An air cylinder takes part of the weight off a swinging spray arm, and its fixed end needs a pivot on the outside of a 10 mm steel side plate. The plate has a 17.5 mm hole there and can be reached from behind. The cylinder's eye is 28 mm wide with a bushed 25 mm bore, and its middle must lie 80 mm from the plate's outer face. It pulls with up to 1.81 kN, parallel to the plate, and swings about 12° in each stroke. The eye must come off for service. The place is warm and wet with release agent; 60 are needed a year.

The pull acts 80 mm out, so it tips the foot with 1.81 × 80 = 145 N m. I make the foot 50 mm across: about its edge, 25 mm from the axis, that is 5.8 kN on the screw, which an M16 from behind takes easily. Its thread is 24 mm deep.

The post is turned from C45 bar in one piece and blackened. After 30 mm the foot steps down to a 40 mm collar, whose shoulder at 66 mm puts the middle of the eye at 80. The journal is 25 mm less 0.05 for a running fit. At its root the load has a lever of only 14 mm, and the stress is 17 MPa. A circlip groove 28.2 mm beyond the shoulder keeps the eye on with 0.2 mm of end play, and the cylinder comes off without loosening the post.

CAD program (CadQuery, mm):

```python
"""Cylinder post."""

import cadquery as cq

RUN = 0.05  # play of a running fit, off the shaft
END_PLAY = 0.2
PITCH = 2  # M16
GROOVE_D, GROOVE_W = 23.9, 1.3  # DIN 471: groove, groove width
INSIDE, PLATE_T = 90, 10  # half the room between the side plates
OUTSIDE = INSIDE + PLATE_T
CYLINDER_Z = -180
STUD_D = 25
COLLAR_D = 40
FLANGE_D, FLANGE_T = 50, 30
EDGE = 0.5  # lead-in on free corners
THREAD_D, THREAD_DEPTH = 16, 24

collar = -OUTSIDE - CYLINDER_Z - 14
clip = collar + 28 + END_PLAY
top = clip + 4.3
shaft_d = STUD_D - RUN

# Flange, collar and stud
post = (
    cq.Workplane("XY")
    .circle(FLANGE_D / 2)
    .extrude(FLANGE_T)
    .edges("%CIRCLE")
    .chamfer(EDGE)
)
post = post.union(
    cq.Workplane("XY", origin=(0, 0, FLANGE_T))
    .circle(COLLAR_D / 2)
    .extrude(collar - FLANGE_T)
    .faces(">Z")
    .edges()
    .chamfer(EDGE)
)
post = post.union(
    cq.Workplane("XY", origin=(0, 0, collar))
    .circle(shaft_d / 2)
    .extrude(top - collar)
    .faces(">Z")
    .edges()
    .chamfer(EDGE)
)

# Circlip groove
post = post.cut(
    cq.Workplane("XY", origin=(0, 0, clip))
    .circle(STUD_D / 2 + 1)
    .circle(GROOVE_D / 2)
    .extrude(GROOVE_W)
)

# Blind thread from below, drilled two pitches deeper and ending in the drill's point
drill_d = THREAD_D - PITCH
drill_depth = THREAD_DEPTH + 2 * PITCH
thread = (
    cq.Workplane("XZ")
    .polyline(
        [
            (0, 0),
            (THREAD_D / 2, 0),
            (THREAD_D / 2, THREAD_DEPTH),
            (drill_d / 2, THREAD_DEPTH),
            (drill_d / 2, drill_depth),
            (0, drill_depth + 0.3 * drill_d),
        ]
    )
    .close()
    .revolve(360, (0, 0, 0), (0, 1, 0))
)

result = post.cut(thread)
```
